A bicycle derailleur hangs from a 3 mm steel plate, clamped on the outside of the frame's dropout by the wheel's axle nut. With the wheel out, one M5 screw must keep the plate on the frame. This part is what the screw threads into, from the wheel side.

- Dropout 4 to 5 mm thick, with an open slot 10 mm wide.
- Screw axis in the middle of the slot, 16.4 mm from the axle's centre.
- Screw 8 mm long under its head, which bears on the plate.
- The hub's locknut, a 17 mm hexagon and 19.6 mm over its corners, presses on the dropout's inner face round the axle and must not be touched.
- The fitter has one spanner and can't reach behind the dropout to hold anything.
- Load: the derailleur's weight, about 0.3 kg, and the tightening of the screw.
- Outdoors, wet and salty. 500,000 a year.

The part has to grip the back of the dropout and hold itself against turning, so it is a stepped nut. A square step of 9.5 mm lies in the 10 mm slot. With its 2 mm corner radii it measures 11.8 mm across the corners, so it can't spin.

The step is 3.5 mm deep, less than the thinnest dropout, so the flange always pulls up before the step meets the plate. The flange is 15.5 mm across and 1.5 mm thick, and laps each side of the slot by 2.75 mm. A flat 5.8 mm from the screw's axis faces the axle and leaves 16.4 - 5.8 - 9.8 = 0.8 mm to the locknut's corners.

The M5 thread runs through all 5 mm. In a 5 mm dropout the screw still engages 3.5 mm of it, and it never comes out on the wheel side.

Cold heading in C10C forms step and flange with little waste at this volume; the hole is then tapped and the nut zinc plated.

The model, in OpenSCAD:

```openscad
// Claw nut.

$fn = 96;

eps = 0.01;

NUT_FLANGE = [15.5, 1.5];
NUT_STEP = [9.5, 3.5];  // the step lies in the 10 mm slot of a dropout 4 to 5 mm thick
NUT_STEP_R = 2;
NUT_FLAT = 5.8;  // room for a 17 mm hub locknut
M5 = 5;

module nut_flange() {
    radius = NUT_FLANGE[0] / 2;
    translate([0, 0, -NUT_STEP[1] - NUT_FLANGE[1]])
        linear_extrude(NUT_FLANGE[1])
            difference() {
                circle(r = radius);
                translate([-radius, NUT_FLAT])
                    square([2 * radius, radius]);
            }
}

module nut_step() {
    translate([0, 0, -NUT_STEP[1] - eps])
        linear_extrude(NUT_STEP[1] + eps)
            offset(r = NUT_STEP_R)
                square(NUT_STEP[0] - 2 * NUT_STEP_R, center = true);
}

module nut() {
    height = NUT_STEP[1] + NUT_FLANGE[1];
    difference() {
        union() {
            nut_step();
            nut_flange();
        }
        translate([0, 0, -height - eps])
            cylinder(d = M5, h = height + 2 * eps);
    }
}

nut();
```
